Design the floor of a 2.5 L kettle for gas, ceramic and induction hobs with a 180 mm zone. It closes a thin stainless body whose upright foot is 188.8 mm across outside, runs from 1.8 to 3.7 mm above the hob and then slopes in at 45°; the joint must be watertight and carry the water's 25 N when the kettle is lifted. Water and steam press on the floor with 2.2 kPa, it must stand without rocking, no part of it should be more than 0.5 mm off the glass when cold, and 100,000 are made a year.

Induction needs magnetic steel, and the floor is wet inside, so I take 430 stainless, 1.2 mm, drawn as a shallow pan. Its corner is struck to 0.6 mm inside, to clear the foot, and its rim is turned down outside to 0.6 mm as it is trimmed: at full thickness it would take (1.2/0.6)² = 4 times the force to roll, and could crush the thin foot. The rim goes on upright, is rolled in over the foot's 45° step with a flat lap of 0.8 mm, and is then laser welded. The lap carries the water and the weld seals it.

To stand steadily the kettle rests on an outer land, from about 78 to 93 mm radius, and the floor inside it is 0.4 mm hollow. A plain 0.6 mm disc would sag q·a⁴/(64·D) = 0.3 mm even with a clamped edge, and up to four times that with a free one, so it could touch down and rock. Rings pressed up 1.8 mm would stiffen it, but they would stand 2.2 mm off the glass and miss the 0.5 mm asked for by 1.7 mm. Lower rings would hardly stiffen it.

So the floor is plain and 1.2 mm thick, and nowhere more than 0.4 mm off the glass. With D = 32 N·m it sags only 4·q·a⁴/(64·D) = 0.16 mm, even with a free edge. A 2 kW hob, which gives φ = 79 kW/m² over its zone, warms the underside more than the top and bows the floor down by another α·φ·a²/(2·k) = 0.10 mm. It stays 0.14 mm clear of the glass in the middle and stands on its land. When 20 K hotter than the foot it grows only 0.02 mm in radius, and the thin foot gives by that much. The part weighs 270 g, about 125 g more than with a 0.6 mm floor.

CAD program (CadQuery, mm):

```python
"""Base."""

from math import cos, radians, sin, tan
import cadquery as cq

BASE_T, RIM_T = 1.2, 0.6  # the rim is turned down outside before it is rolled
BASE_R, BASE_CORNER = 95, 1.8
BASE_HOLLOW = 0.4  # inside the outer land, on which it stands
HOLLOW_R, HOLLOW_EDGE, HOLLOW_BEND = 78, 8, 10  # its edge slopes down to the land over that width
BEAD_Z, BEAD_BEND, BEAD_ANGLE, BEAD_LAP = 3.7, 1, 45, 0.8  # the rolled seam


def way(angle, length=1):
    return cq.Vector(length * cos(radians(angle)), length * sin(radians(angle)))


def base_line(floor_t=0, rim_t=0):
    """The inside, or a line outside it by these thicknesses: its ends and, between them, the two ends of each bend."""
    r = BASE_R - RIM_T
    floor = [(0, BASE_T + BASE_HOLLOW), (HOLLOW_R - HOLLOW_EDGE, BASE_T + BASE_HOLLOW), (HOLLOW_R, BASE_T), (r, BASE_T)]
    bends = [HOLLOW_BEND, HOLLOW_BEND, BASE_CORNER - BASE_T, BEAD_BEND]
    offsets = [floor_t] * 3 + [rim_t] * 2  # the floor's three runs, the rim and its lap
    lap = way(90 + BEAD_ANGLE, BEAD_LAP + BEAD_BEND * tan(radians(BEAD_ANGLE / 2)))
    corners = [cq.Vector(*p) for p in (*floor, (r, BEAD_Z))]
    corners.append(corners[-1] + lap)

    ways = [(b - a).normalized() for a, b in zip(corners, corners[1:])]
    shifts = [cq.Vector(w.y, -w.x) * offset for w, offset in zip(ways, offsets)]
    line = [corners[0] + shifts[0]]
    for i, bend in enumerate(bends):
        setback = bend * tan(ways[i].getAngle(ways[i + 1]) / 2)
        thinning = offsets[i] - offsets[i + 1]  # only at the square corner, whose outer bend starts so much earlier
        line.append(corners[i + 1] - ways[i] * (setback + thinning) + shifts[i])
        line.append(corners[i + 1] + ways[i + 1] * setback + shifts[i + 1])
    line.append(corners[-1] + shifts[-1])
    return [(p.x, p.y) for p in line]


def draw(profile, line):
    """Straight runs and tangent bends, from the first point of the line to its last."""
    for start, end in zip(line[1:-1:2], line[2:-1:2]):
        profile = profile.lineTo(*start).tangentArcPoint(end, relative=False)
    return profile.lineTo(*line[-1])


inside = base_line()
outside = base_line(BASE_T, RIM_T)[::-1]

profile = draw(cq.Workplane("XZ").moveTo(*inside[0]), inside)
profile = draw(profile.lineTo(*outside[0]), outside).close()

result = profile.revolve(360, (0, 0, 0), (0, 1, 0))
```
